A clamp's piston rod pushes and pulls its toggle through this clevis. Datum is the cross pin's axis on the mid-plane; x forward, y up, z to the near side, mm.
- Pin Ø15: fast in the link, turns in the clevis.
- Link: 9 thick, end radius 11, swinging from 9° below forward to straight down.
- Rollers: Ø26 on the same pin, starting at z ±7.6. They take the toggle's force, not the clevis.
- Spindle: M12 stud, 17 long, axis at y −3, shoulder at x −32.
- Stop plate: met at x 13.5, solid from z 3.2 to 7.8 on each side.
- Sensor flag: flat, inner face at z 8.75, above y 4, on M3 screws at (−27.5, 8) and (−19.5, 8).
- Room: y ±13, z ±17, but only z ±13 from x −14 back.
- Force: 1,860 N pushing, 1,670 N pulling.
- 5,000 a year.

Only the piston's force passes here, so the ears can be thin. They must fit between link and rollers: 15 mm over both with a gap of 9.2 leaves 2.9 each. The pin presses on them with 1,860 / (2 x 2.9 x 15) = 21 MPa.

Behind the rollers, from 14 mm back, the body widens to 20. That gives the stud 18 mm of solid thread and the flag a milled ledge at z 8.75, which sets the sensing gap without shims. The tapped hole runs on between the ears, so the tap has room.

I cast it in 42CrMo4 by the lost-wax process, with the fork already open, 0.8 mm of stock on the nose, the tail and inside the fork, and 2.5 mm outside the ears. Milling then finishes the faces that work. It is hardened to 45 HRC because the nose hits the stop plate at every closing, and blackened. The height of 24 mm stays 1 mm inside the room above and below.

The part in FreeCAD (millimetres):

```python
"""Clevis. The pin lies along Z, the spindle toward -x."""

import FreeCAD as App
import Part
from FreeCAD import Vector

LEAD_IN = 0.5
AXIS_Z = 30  # cylinder
TRACK_Z = 33  # path of the clevis pin
CLEVIS_PIN_D = 15
LINK_T = 9
FORK_GAP = LINK_T + 0.2
CLEVIS_W, EARS_W, EAR_R, CLEVIS_NOSE, CLEVIS_TAIL, CLEVIS_THROAT, CLEVIS_STOCK = 20, 15, 12, 13.5, 32, 14, 0.8
CLEVIS_THREAD = 21.5  # the tap runs on between the ears
SPINDLE_D = 12
RAIL_W = 15.7  # the rail that holds the flag's sensor, centred on z = 0; the sensor's face is flush with its near side
SENSOR_GAP = 0.9  # the sensor is sure to switch at 1.6, and switches as the flag's edge reaches its axis
FLAG_Y = RAIL_W / 2 + SENSOR_GAP
FLAG_LEDGE = 4
FLAG_SCREWS = [(-27.5, 8), (-19.5, 8)]


def span(x0, x1, y0, y1, z0, z1):
    return Part.makeBox(x1 - x0, y1 - y0, z1 - z0, Vector(x0, y0, z0))


def turned(profile):
    """A profile of (radius, z) revolved about Z."""
    points = [Vector(r, 0, z) for r, z in profile]
    face = Part.Face(Part.makePolygon(points + points[:1]))
    return face.revolve(Vector(0, 0, 0), Vector(0, 0, 1), 360)


def blind(d, depth, drill, drill_depth, mouth=LEAD_IN):
    """A tapped or reamed hole down from z = 0, with its chamfer, pilot and drill point."""
    lip = [(d / 2, -mouth), (d / 2 + mouth, 0)] if mouth else [(d / 2, 0)]
    pilot = [(drill / 2, -drill_depth), (drill / 2, -depth)] if drill < d else []
    return turned([(0, -drill_depth - 0.182 * drill), *pilot, (d / 2, -depth), *lip, (0, 0)])


FLAG_M3 = (3, 5, 2.5, 6.5, 0)


def clevis_casting():
    """With stock on nose, tail and both sides of the ears."""
    centre = CLEVIS_NOSE + CLEVIS_STOCK - EAR_R
    tail = -CLEVIS_TAIL - CLEVIS_STOCK
    z = -CLEVIS_W / 2
    sides = Part.makePolygon([
        Vector(centre, EAR_R, z),
        Vector(tail, EAR_R, z),
        Vector(tail, -EAR_R, z),
        Vector(centre, -EAR_R, z),
    ])
    nose = Part.Arc(Vector(centre, -EAR_R, z), Vector(centre + EAR_R, 0, z), Vector(centre, EAR_R, z)).toShape()
    body = Part.Face(Part.Wire(sides.Edges + [nose])).extrude(Vector(0, 0, CLEVIS_W))
    half_gap = FORK_GAP / 2 - CLEVIS_STOCK
    return body.cut(span(CLEVIS_STOCK - CLEVIS_THROAT, 20, -20, 20, -half_gap, half_gap))


part = clevis_casting()
part = part.common(span(-CLEVIS_TAIL, CLEVIS_NOSE, -20, 20, -CLEVIS_W, CLEVIS_W))
for side in (-1, 0, 1):
    z = side * (EARS_W + FORK_GAP) / 2
    part = part.cut(span(-CLEVIS_THROAT, CLEVIS_THROAT, -1.5 * EAR_R, 1.5 * EAR_R, z - FORK_GAP / 2, z + FORK_GAP / 2))
part = part.cut(Part.makeCylinder(CLEVIS_PIN_D / 2, 2 * CLEVIS_W, Vector(0, 0, -CLEVIS_W)))
part = part.cut(Part.makeCylinder(
    SPINDLE_D / 2, CLEVIS_THREAD, Vector(-CLEVIS_TAIL, AXIS_Z - TRACK_Z, 0), Vector(1, 0, 0)))
part = part.cut(span(-CLEVIS_TAIL, 0, FLAG_LEDGE, 20, FLAG_Y, FLAG_Y + CLEVIS_W))
for x, y in FLAG_SCREWS:
    part = part.cut(blind(*FLAG_M3).translated(Vector(x, y, FLAG_Y)))

result = part.removeSplitter()
Part.show(result)
```
